Our thermal camera looks out through a small germanium disc, 50 mm across and 2 mm thick, but the housing's front cap has a seat for a much larger window. Design the ring that fills the difference.

Datum: the cap's outer face. Its seat is 84.4 mm across and 4 mm deep, round an opening of 76 mm. The lens behind has an opening of 46 mm, which must stay free; its front lies 12 mm behind the datum. A stick-on foil heater, a flat ring of 62 to 74 mm, goes on the back of the part and must warm the disc through it.

The disc is brittle and must not stand proud of the cap. Nothing presses on the joint but weather: rain, sun, frost, IP54. Both joints, to disc and cap, have to be tight. One for each of 200 robots a year.

The ring has to lead heat from the foil to the disc, so it is aluminium 6061, turned, parted off, faced and anodised black.

Outside it is 84 mm across and 4 mm thick: flush with the cap, with 0.2 mm a side for adhesive. It rests on the cap's ledge, which is 4.2 mm wide, and touches 3.5 mm of it inside its chamfer.

Inside, the bore is 51 mm wide. From 1.5 mm up it opens to 55.2 mm and forms a seat for a disc of 55 mm, with a ledge about 1.6 mm wide to bond it on. The disc then ends 0.5 mm below the front face, where it is safe from knocks.

The disc of 50 mm is too small for the picture's edges. With the same ledge it leaves a bore of 46 mm, which frees the lens only straight ahead: the lens lies 9 mm behind the bore's narrow part, so at 10 degrees off the axis such a bore shades 1.6 mm of it on one side. The camera housing's designer is therefore asked for a disc 55 mm across, still 2 mm thick. This has to be agreed before any ring is turned, as a 50 mm disc falls through the new bore.

At 15 degrees off the axis the lens needs 46 + 2 x 2.4 = 50.8 mm. The bore of 51 mm thus clears a picture of up to 30 degrees from corner to corner; the camera's data sheet must show that it sees no wider.

The back is one flat face from bore to rim, so the heater lies on it fully. All the edges that stand out have a 0.5 mm chamfer, including the one under the disc.

CAD program (FreeCAD, mm):

```python
"""Bezel. z = 0 is its back, 4 mm behind the cap's outer face; z points out of the housing."""

import FreeCAD as App
import Part
from FreeCAD import Vector

EDGE_BREAK = 0.5  # lead-in on turned ends and bores
GLASS_D = 84
GLASS_T = 4
GERMANIUM_D = 55  # its bore clears the lens up to 15 degrees off the axis
BEZEL_OUT, BEZEL_IN = [(GLASS_D, 0, GLASS_T)], [(GERMANIUM_D - 4, 0, 1.5), (GERMANIUM_D + 0.2, 1.5, GLASS_T)]


def spun(corners):
    """Revolves an outline of (r, z) about z."""
    points = [Vector(r, 0, z) for r, z in corners]
    face = Part.Face(Part.makePolygon(points + points[:1]))
    return face.revolve(Vector(0, 0, 0), Vector(0, 0, 1), 360)


def contour(steps, inside=False):
    """(r, z) along steps of (diameter, from, to), with a lead-in on each edge that stands out."""
    way, points = -1 if inside else 1, []
    for k, (d, z0, z1) in enumerate(steps):
        ends = []
        for z, inward, other in ((z0, 1, k - 1), (z1, -1, k + 1)):
            stands_out = not 0 <= other < len(steps) or way * (d - steps[other][0]) > 3 * EDGE_BREAK
            ends.append([(d / 2 - way * EDGE_BREAK, z), (d / 2, z + inward * EDGE_BREAK)] if stands_out else [(d / 2, z)])
        points += ends[0] + ends[1][::-1]
    return points


def turned(outside, inside):
    return spun(contour(outside) + contour(inside, True)[::-1])


bezel = turned(BEZEL_OUT, BEZEL_IN)

result = bezel
Part.show(result)
```
